Two plates like forks hold the pivot of a folding ruler's centre joint; this is the one on the outside face. Datum: pivot axis, x 0, y 0; its leg runs toward −x, from y 0 to 12.7.
- Lies flush in a 1 mm deep rebate that ends at x −31, and butts there.
- Pivot: 2.47 mm shank with a flush head. A 12.7 mm disc rubs on the plate's inner face.
- Four flush 1.8 mm pins: x −16.5 and −26.7, y 3.3 and 8.6.
- An edge strip fills y 11.9 to 12.7 beyond x −18.9.
- The opposite plate turns about the pivot, with a hollow of 6.65 mm radius. At 180 degrees its straight end meets this plate on x 0, with 158 N.
- Carries on the leg's scale: lines 4.2, 8.5 and 10.5 mm from the outer edge, eighths and tenths.
- Pocket damp; 20,000 a year.

C260 brass sheet, 1 mm thick, fills the rebate and doesn't rust. The plate is blanked and pierced; its countersinks and marks are then cut in one set-up.

Round the pivot it is a 12.7 mm disc, which covers the rubbing disc and leaves 0.3 mm to the opposite hollow. Beside the disc, the straight shoulder on x 0 is the open stop. After the corner radii about 5.3 mm of it touches, so 158 N gives 30 MPa, which brass carries easily.

Beyond x −18.5 the outer edge steps in to y 11.8, which leaves 0.1 mm beside the strip. The pivot's countersink is 0.5 mm deep and the pins' 0.3 mm, so each hole keeps a straight land below its head. The marks are only 0.15 mm deep, and the tenths run on over the disc, where the opposite plate is cut away.

The part in FreeCAD (millimetres):

```python
"""Lower head plate."""

import FreeCAD as App
import Part
from FreeCAD import Vector
import math

INCH = 25.4
LEG = 6 * INCH
WIDTH = INCH / 2
FIT = 0.1  # past leaves, tips and bindings; the centre plates butt on the wood
CORNER = 0.4  # radius on blanked outlines
STRIP = 0.8
WOOD = WIDTH - STRIP
DISC = WIDTH
PLATE, PLATE_L = 1, 31
LAP = 18.5  # from the shoulder to the seam where the binding, having bridged the root of the wooden tongue, goes between the plates
CENTRE_HOLE = 2.5
FACE_PIN = 1.8
FACE_SINK = 0.3
CENTRE_SINK = 0.5
PIN_ROWS = (3.3, 8.6)
TONGUE_PINS = [(x, y) for x in (-16.5, -26.7) for y in PIN_ROWS]  # between the tenths
GAUGE = (4.2, 8.5, 10.5)
LONG = 11.3
HALVES = [(1, 1, 0, LONG), (1 / 2, 1, 0, 7)]
EIGHTHS = HALVES + [(1 / 4, 1 / 2, 0, 4.8), (1 / 8, 1 / 4, 0, GAUGE[0])]
TENTHS = [(1 / 10, 1 / 10, *GAUGE[1:]), (1 / 2, 1, GAUGE[2], LONG)]
WOOD_MARK, BRASS_MARK = 0.25, 0.15  # depth of the 60 degree vee cuts


def ticks(row, near, far):
    """The x of each tick of a row, from near to far off the tip or shoulder. Only the tenths run on past it, over the disc."""
    first, pitch, count = row[0] * INCH, row[1] * INCH, round(LEG / INCH / row[1])
    near = near if row in TENTHS else max(near, 0)
    return [-first - n * pitch for n in range(-count, count) if near < first + n * pitch < far - WOOD_MARK]


def vee(start, run, depth):
    """The cutter of one mark: a triangular bar along run, with a corner pointing up into the plate."""
    side = run.cross(Vector(0, 0, 1)).normalize() * (depth * math.sqrt(0.75))
    base = start - Vector(0, 0, depth / 2)
    top = start + Vector(0, 0, depth)
    return Part.Face(Part.makePolygon([top, base + side, base - side, top])).extrude(run)


def engraved(blank, z, near, far, depth):
    """The blank with the scale of its lower face, which lies at z."""
    lines = [vee(Vector(-near, WIDTH - line, z), Vector(near - far, 0, 0), depth) for line in GAUGE]
    piece = blank.cut(lines)
    for row in EIGHTHS + TENTHS:
        marks = [
            vee(Vector(x, WIDTH - row[2], z), Vector(0, row[2] - row[3], 0), depth)
            for x in ticks(row, near, far)
        ]
        piece = piece.cut(marks)
    return piece.removeSplitter()


def countersunk(blank, x, y, hole, sink):
    """The blank with a through hole, countersunk at 90 degrees in the lower face."""
    wide = hole / 2 + sink
    drill = Part.makeCylinder(hole / 2, PLATE + 2, Vector(x, y, -PLATE / 2 - 1))
    cone = Part.makeCone(wide, 0, wide, Vector(x, y, -PLATE / 2))
    return blank.cut(drill).cut(cone)


radius = DISC / 2
bottom = -PLATE / 2

disc = Part.Arc(
    Vector(-radius, 0, bottom),
    Vector(radius * math.sqrt(0.5), -radius * math.sqrt(0.5), bottom),
    Vector(0, radius, bottom),
).toShape()
sides = Part.makePolygon([
    Vector(0, radius, bottom),
    Vector(0, WIDTH, bottom),
    Vector(-LAP, WIDTH, bottom),
    Vector(-LAP, WOOD - FIT, bottom),  # for the binding
    Vector(-PLATE_L, WOOD - FIT, bottom),
    Vector(-PLATE_L, 0, bottom),
    Vector(-radius, 0, bottom),
])
plate = Part.Face(Part.Wire([disc] + sides.Edges)).extrude(Vector(0, 0, PLATE))
plate = plate.makeFillet(CORNER, [e for e in plate.Edges if e.BoundBox.ZLength > PLATE / 2])

for x, y in TONGUE_PINS:
    plate = countersunk(plate, x, y, FACE_PIN, FACE_SINK)
plate = countersunk(plate, 0, 0, CENTRE_HOLE, CENTRE_SINK)

result = engraved(plate, -PLATE / 2, -DISC / 2, PLATE_L, BRASS_MARK)
Part.show(result)
```
